Each corner of a wheeled medical machine needs a piece that joins a leg to its castor. Take the castor's swivel axis as datum, with x pointing away from the machine.

The leg ends in an upright steel box section, 40 mm along x and 60 mm across, with its middle at x = -94. Its top is level with the castor's mounting face. The castor hangs below that face on an M12 stem with 12 mm of thread; its swivel head is 54 mm across, and its wheel trails the stem by 24 mm.

The machine weighs 129 kg loaded. On an uneven floor two castors may carry it all, so allow 650 N upward on one stem. The cabinet's corner starts at x = -167; stay clear of it.

The floor is indoors and gets mopped. We need 80 a year.

The piece is a short cantilever: 650 N on the stem, 74 mm beyond the near face of the box section at x = -94 + 20 = -74.

I laser-cut it from 12 mm mild steel S235, which welds straight to the leg and is powder coated with the frame. The 12 mm gives the M12 stem a full diameter of thread without a nut. With the wheel trailing outward, the lever grows to 98 mm. Bending is then 650 × 98 = 64 N m on a 72 x 12 section of 1,728 mm³, or 37 MPa, which leaves plenty for kerbs and thresholds.

The plate runs from x = -120 to a round end of 36 mm radius about the stem. At 72 mm wide it stands 6 mm beyond the box on both sides and at the inner end, a ledge for the fillet weld. The round end leaves no corner to catch a shin, and the inner corners have a 10 mm radius.

The part in CadQuery (millimetres):

```python
"""Castor plate."""

import cadquery as cq

LEG_W = 72
LEG_END = 402
CASTOR_R = 470
STUB_R = 376
CASTOR_PLATE_T = 12

length = CASTOR_R + LEG_END - 2 * STUB_R

result = (
    cq.Workplane("XY")
    .moveTo(0, -LEG_W / 2)
    .threePointArc((LEG_W / 2, 0), (0, LEG_W / 2))
    .lineTo(-length, LEG_W / 2)
    .lineTo(-length, -LEG_W / 2)
    .close()
    .extrude(CASTOR_PLATE_T)
    .edges("|Z and <X")
    .fillet(10)
    .faces(">Z")
    .workplane(origin=(0, 0, 0))
    .hole(12)
)
```
